For a 10 W valve solenoid that runs continuously, design the former on which 1,150 turns of 0.4 mm enamelled wire are wound to 38 mm diameter, then taped to 38.5 mm. It slides from the front into a steel case with a 39 mm bore, where 39.5 mm of length is free between the pole's disc and the case's rear wall, and a 21.9 mm steel pole and tube pass through its centre. Both wire ends must come out on the same side, towards a lead channel in the case. The copper may run 100 K hotter than when cold, the space round the coil is potted, and 3,000 are made a year.

Copper space decides this part, so everything round the winding is thin. The hub is 24.2 mm outside with a wall of about 1 mm, and the cheeks are 1.6 mm at the hub. That leaves 35.9 x 6.9 mm = 248 mm² for 145 mm² of copper, a fill of 58%.

Glass-filled PA6 keeps such thin walls stiff beside hot copper, and the V0 grade does not go on burning. It is injection moulded: two halves form the winding room and a slide from each end forms the bore. The cheeks therefore taper by 2°, and the bore is narrowest in the middle, at 22.1 mm.

A slot 1.5 mm wide runs out along the inner face of each cheek, both on the same side. It is 0.7 mm deep at the hub, so a wire end can pass the layers without being pinched.

The bobbin is 39.1 mm long and has 0.15 mm a side in the case.

The model, in CadQuery:

```python
"""Bobbin."""

from math import radians, tan
import cadquery as cq

MOULD_DRAFT = 1
CASE_DEPTH = 44.5
YOKE_T = 5
BOBBIN_L = CASE_DEPTH - YOKE_T - 0.4
BOBBIN_D = 38.7
BOBBIN_BORE = 22.1
CHEEK = 1.6
COIL_BORE = 24.2
LEAD_SLOT_W = 1.5
LEAD_SLOT_FLOOR = 0.9


def cheek(d):
    """Thickness of the bobbin's drafted cheeks at diameter d."""
    return CHEEK - (d - COIL_BORE) / 2 * tan(radians(2 * MOULD_DRAFT))


mouth = BOBBIN_BORE / 2 + BOBBIN_L / 2 * tan(radians(MOULD_DRAFT / 2))
bobbin = (
    cq.Workplane("XZ")
    .polyline([
        (BOBBIN_D / 2, 0),
        (BOBBIN_D / 2, cheek(BOBBIN_D)),
        (COIL_BORE / 2, CHEEK),
        (COIL_BORE / 2, BOBBIN_L / 2),
        (BOBBIN_BORE / 2, BOBBIN_L / 2),
        (mouth, 0),
    ])
    .close()
    .revolve(360, (0, 0), (0, 1))
)

# the winding's ends run out in these slots
lead_slot = cq.Workplane("XY", origin=(COIL_BORE / 2, 0, LEAD_SLOT_FLOOR)).box(
    BOBBIN_D, LEAD_SLOT_W, CHEEK - LEAD_SLOT_FLOOR, centered=(False, True, False)
)
bobbin = bobbin.cut(lead_slot).mirror("XY", (0, 0, BOBBIN_L / 2), union=True)

result = bobbin
```
